Hull of a six-rotor drone, 150 a year, flown in rain. Datum: vertical axis, ground z=0, nose -y. Six arm axes start at z=350, 60° apart from +x, rising 4°. Along each (s), a Ø51.7 metal socket is glued in at s=278-296, Ø47.5 back to 228, with a Ø6 pin head at 288, on +y for the +x arm, then alternating; it bears 630 N. A Ø307 floor lies on the belly (outside z=298); a Ø320 deck follows from above. The lid rests at z=427, r=182, its foam at r=172-179. Belly fittings: Ø8 at r=144, 19 either side of each arm; Ø7 on a 100 square; Ø6 at (±26,104); Ø12 at (0,-27); 36x54 radio at (-99,-34), M3 33 fore and aft. Walls: latches on four M2.5, 17x10, nose and tail, z=409; tail lamp Ø8, z=367; button Ø12, 10° lower; Ø11 mast lead, x=214.

A closed body with six hollow stubs has no way out for a core, so it is rotationally moulded in PA6 with a 3 mm wall, then milled and drilled. At 150 a year the simple mould suits too.

The top is cut open to 324 mm, which lets the 320 mm deck through. Around the opening stands a lip of radius 174 mm, over which the lid's foam wedges; above its sealing band it leans in by 18 degrees and leads the foam on. The lid's rim rests on the flat shoulder outside it.

Each stub swells from 56 mm round at its mouth to about 120 x 97 mm where it meets the body, and a 6 mm fillet blends it in, so the arm's load spreads over a wide piece of wall. The mouth is bored to 52 mm over 20 mm, which takes 1 mm off each side and cleans up a wall that strays. That leaves 2 mm. The socket's 630 N over 51.7 x 18 mm is 0.7 MPa.

The model, in build123d:

```python
"""Shell."""

import math
from functools import cache
from build123d import *

ARM_COUNT = 6
ARM_Z = 350
DIHEDRAL = 4
SHELL_WALL, BELLY_Z, SHOULDER_Z = 3, 298, 427
LIP_R, LIP_BAND_Z, LIP_Z, LIP_LEAD, OPENING_R = 174, 430, 440, 18, 162  # above its sealing band the lip leans in, and leads the seal on
WAIST, WAIST_R, SHOULDER = (199, 358), 130, (187, SHOULDER_Z)
HULL = [(180, BELLY_Z, 35), (*WAIST, WAIST_R), (*SHOULDER, 5), (LIP_R + 0.1, SHOULDER_Z, 2), (LIP_R, LIP_BAND_Z, 4),
        (LIP_R - (LIP_Z - LIP_BAND_Z) * math.tan(math.radians(LIP_LEAD)), LIP_Z, 4)]  # radius, height, corner radius
STUB = [(161, 67, 53, 3.2), (176, 64, 51, 3.2), (191, 58, 48, 3.2), (206, 50, 43, 3), (221, 41, 38, 2.6), (236, 32, 31, 2.1),
        (251, 28.5, 28.5, 2), (266, 28, 28, 2), (281, 28, 28, 2), (296, 28, 28, 2), (311, 28, 28, 2)]  # s, half width, half height, fullness
STUB_END, STUB_BLEND, STUB_BORE, STUB_BORE_L = 296, 6, 52, 20  # 1 of stock a side cleans up a moulded wall that strays by 0.6
PLATE_PITCH = (17, 10)
PLATE_HOLE = 2.8
KEEPER_Z = 409
SHELL_FLAT = 0.6
CLAMP_R = 144
FOOT_SCREW_Y = 19
BELLY_SLEEVE_D, FLANGED_SLEEVE_D, SLEEVE_PLAY = 8, 7, 0.1  # steel sleeves carry the preload of every loaded screw through the nylon
LINK = (36, 54, 14)
LINK_AT = (-99, -34)
LINK_SCREW_Y = 20
SINK_SCREW_Y = 33
AERIAL_AT = [(-26, 104), (26, 104)]
OUTLET_AT = (0, -27)
OUTLET_D = 12
LAMP_AT = (0, 195.5, 367)
BUTTON_BELOW = 10
THREAD_D = 56
CARRIER_SCREW_Y = 16.2
KEY_HEAD = (6, 1.6)
KEY_Z = -8
PAYLOAD_PITCH = 100
MAST_X = 214
MAST_FOOT_Z = 414
MAST_HOLE = 11
UP = (Align.CENTER, Align.CENTER, Align.MIN)
ALONG_X = Rot(0, 90, 0)
ALONG_Y = Rot(-90, 0, 0)
CUT = Mode.SUBTRACT


def polar(r, angle):
    return r * math.cos(math.radians(angle)), r * math.sin(math.radians(angle))


def grid(pitch, at=(0, 0)):
    return [(at[0] + i * pitch[0] / 2, at[1] + j * pitch[1] / 2) for i in (-1, 1) for j in (-1, 1)]


def ring(pcd, count, start=0):
    return [polar(pcd / 2, start + 360 * k / count) for k in range(count)]


SPOKES = [Rot(0, 0, 360 * k / ARM_COUNT) for k in range(ARM_COUNT)]
ARMS = [spoke * Pos(0, 0, ARM_Z) * Rot(0, -DIHEDRAL, 0) for spoke in SPOKES]
KEYS = [arm * ALONG_X * Rot(0, 0, 90 + 180 * (k % 2)) for k, arm in enumerate(ARMS)]  # one hand has its key on the left, the other on the right
ENDS = [Rot(0, 0, 0), Rot(0, 0, 180)]  # nose, tail
FOOT_HOLES = [tuple((spoke * Pos(CLAMP_R, side * FOOT_SCREW_Y)).position)[:2] for spoke in SPOKES for side in (-1, 1)]
PAYLOAD_HOLES = grid((PAYLOAD_PITCH, PAYLOAD_PITCH))
LINK_HOLES, SINK_HOLES, CARRIER_HOLES = ([(0, -y), (0, y)] for y in (LINK_SCREW_Y, SINK_SCREW_Y, CARRIER_SCREW_Y))
WALL_TILT = math.degrees(math.atan2(WAIST[0] - SHOULDER[0], SHOULDER[1] - WAIST[1]))
SHELL_SEAT = Pos(0, -WAIST[0] + (KEEPER_Z - WAIST[1]) * math.tan(math.radians(WALL_TILT)), KEEPER_Z) * Rot(90 - WALL_TILT, 0, 0) * Pos(0, 0, -SHELL_FLAT)
LAMP = Pos(LAMP_AT) * ALONG_Y
BUTTON = LAMP * Pos(0, 0, -WAIST_R) * Rot(-BUTTON_BELOW, 0, 0) * Pos(0, 0, WAIST_R)


def half(*points):
    """The half section of a round piece, as (radius, height) corners."""
    with BuildSketch(Plane.XZ) as section:
        with BuildLine():
            Polyline(*points, close=True)
        make_face()
    return section.sketch


def drills(places, length):
    """Holes through a wall, each along the z of its place."""
    return [place * Solid.make_cylinder(d / 2, length, Plane.XY.offset(-length / 2)) for place, d in places]


def turned(*points):
    with BuildPart() as part:
        revolve(half(*points), Axis.Z)
    return part.part


def hull_section(inset):
    corners = HULL + [(-r, z, radius) for r, z, radius in reversed(HULL)]
    with BuildSketch(Plane.YZ) as section:
        with BuildLine():
            Polyline([corner[:2] for corner in corners], close=True)
        make_face()
        for r, z, radius in corners:
            fillet(section.vertices().sort_by_distance((r, z, 0))[0], radius)
        if inset:
            offset(amount=-inset)
        split(bisect_by=Plane.YZ)
    return section.sketch


def stub_section(k, inset):
    (s, wide, high, n), before, after = STUB[k], STUB[max(k - 1, 0)], STUB[min(k + 1, len(STUB) - 1)]
    wide, high = (size - inset * math.hypot(1, (after[i] - before[i]) / (after[0] - before[0])) for i, size in ((1, wide), (2, high)))
    points = [Vector(s, wide * c, high * d) for c, d in (polar((abs(u) ** n + abs(v) ** n) ** (-1 / n), 270 + 15 * i) for i, (u, v) in enumerate(ring(2, 24, 270)))]
    return Face(Wire([Edge.make_spline(points, periodic=True, parameters=list(range(25)))]))


@cache
def hull(inset=0):
    """The closed body with its six stubs, as it leaves the mould; with an inset, the room inside."""
    with BuildPart() as stub:
        loft([stub_section(k, inset) for k in range(len(STUB))])
    with BuildPart() as body:
        revolve(hull_section(inset), Axis.Z)
        add([arm * stub.part for arm in ARMS])
        roots = [e for e in body.edges().filter_by(GeomType.BSPLINE) if all(math.hypot(p.X, p.Y) < WAIST[0] + 5 for p in (e @ 0, e @ 1))]
        fillet(roots, STUB_BLEND + inset)
        with Locations([end * SHELL_SEAT * Pos(0, 0, -inset) for end in ENDS]):
            Box(44, 80, 5, align=UP, mode=CUT)
    return body.part


def link_window():
    """The data link stands through floor and belly, on its heat sink."""
    with BuildSketch() as window:
        with Locations(LINK_AT):
            RectangleRounded(LINK[0] + 1, LINK[1] + 1, 3.5)
    return window.sketch


BELLY_HOLES = [(FOOT_HOLES, BELLY_SLEEVE_D + SLEEVE_PLAY), (PAYLOAD_HOLES, FLANGED_SLEEVE_D + SLEEVE_PLAY), (AERIAL_AT, 6.5), ([OUTLET_AT], OUTLET_D + 0.2),
               ([(LINK_AT[0] + x, LINK_AT[1] + y) for x, y in SINK_HOLES], 3.4)]
WALL_HOLES = [*((end * SHELL_SEAT * Pos(x, y), PLATE_HOLE) for end in ENDS for x, y in grid(PLATE_PITCH)), (LAMP, 8.2), (BUTTON, 12.2), (Pos(MAST_X, 0, MAST_FOOT_Z - 10), MAST_HOLE),
              *((key * Pos(STUB_BORE / 2, 0, STUB_END + KEY_Z) * ALONG_X, KEY_HEAD[0] + 0.05) for key in KEYS)]

with BuildPart() as shell:
    add(hull())
    add(hull(SHELL_WALL), mode=CUT)
    with Locations((0, 0, SHOULDER_Z)):
        Cylinder(OPENING_R, 20, align=UP, mode=CUT)
    with Locations([arm * Pos(STUB_END, 0, 0) * ALONG_X for arm in ARMS]):
        add(turned((0, -STUB_BORE_L), (STUB_BORE / 2, -STUB_BORE_L), (STUB_BORE / 2, 0), (THREAD_D, 0), (THREAD_D, 30), (0, 30)), mode=CUT)
    add(drills([(Pos(x, y, BELLY_Z), d) for places, d in BELLY_HOLES for x, y in places], 3 * SHELL_WALL), mode=CUT)
    extrude(Pos(0, 0, BELLY_Z) * link_window(), SHELL_WALL + 1, both=True, mode=CUT)
    add(drills(WALL_HOLES, 5 * SHELL_WALL), mode=CUT)

result = shell.part
```
